The elbow reducer of a robot arm is held by a ring of screws that would collect glue and dust. A cover must hide them while the upper arm's hub turns inside it. Distances run along the joint's axis from the face on which the reducer sits.

- The reducer's flange is Ø159, from 0 to 20 mm. Sixteen M6 cap screws stand on it on Ø146, with heads up to 26.
- The hub's neck, Ø137, turns in the middle from 41 to 61 and widens beyond that. The arm's flat side begins at 62.
- Stop lugs sweep past outside Ø180.
- The cover carries no load. It rides on the elbow, so it should be light.
- The outside must wipe clean, and the cover must come off without loosening the reducer.
- Yearly need: 300.

Every limit here is a circle about one axis, so a turned ring fits. Aluminium 6061 keeps it light and takes paint.

The flange's rim is the only free surface to hold on to, since its face is full of screws. The ring therefore slips over the rim with a bore of 159.2 and is held by three radial M5 set screws, 10 mm from the seat and so at mid-flange. There the ring is Ø174 outside, which gives the threads 7.4 mm of wall and leaves 3 mm to the lugs' circle.

The bore stays at 159.2 up to 27, just past the screw heads. From there the ring closes in as a cone to a bore of 143 at its end, at 58. That leaves 3 mm round the neck and 3 mm before it widens. The cone's wall is about 3 mm, and its smooth outside wipes clean.

The ring goes on before the arm, which then keeps it in: it can slide only 4 mm before it meets the arm's flat side, and the flange is 20 deep. To take it off, the elbow must be held up and the arm unscrewed from the reducer's output. The sixteen screws stay tight, but the reducer is loosened from the arm and its grease space is opened, so the ring as drawn misses this need. It must be split lengthwise into two halves, joined across each split by M3 cap screws, whose Ø5.5 heads sink into the 7.4 mm wall. With the arm in place, the halves are then parted, turned on the rim until they pass between the stop lugs, and drawn off sideways.

The part in CadQuery (millimetres):

```python
"""J3 shroud. z runs along the joint's axis toward the upper arm; the face on which the reducer sits is at z = 70."""

import cadquery as cq

LEAD = 0.5                            # lead-in chamfer


def broken(profile):
    """The corners (d, z) of a turned section as (r, z); a third number chamfers that corner."""
    corners, out = [cq.Vector(p[0] / 2, p[1]) for p in profile], []
    for k, (p, here) in enumerate(zip(profile, corners)):
        sides = [corners[k - 1], corners[(k + 1) % len(corners)]]
        out += [here + (s - here).normalized() * p[2] for s in sides] if len(p) > 2 else [here]
    return [(round(p.x, 4), round(p.y, 4)) for p in out]


J3_CASE = 70


def set_screw_holes(d, z, turns, screw, depth, above=0.5):
    """Cutters of radial holes in a piece that is turned about z."""
    hole = cq.Workplane("YZ", origin=(d / 2 - depth, 0, z)).circle(screw / 2).extrude(depth + above)
    return [hole.rotate((0, 0, 0), (0, 0, 1), t) for t in turns]


SHROUD_TURNS = (90, 210, 330)
J3_SHROUD = [(159.2, J3_CASE, LEAD), (174, J3_CASE, LEAD), (174, 92, 1), (166, 92), (165, 98), (150, 128, LEAD), (143, 128, LEAD), (159.2, 97)]

piece = cq.Workplane("XZ").polyline(broken(J3_SHROUD)).close().revolve(360, (0, 0, 0), (0, 1, 0))
for hole in set_screw_holes(174, 80, SHROUD_TURNS, 5, 9):
    piece = piece.cut(hole)

result = piece
```
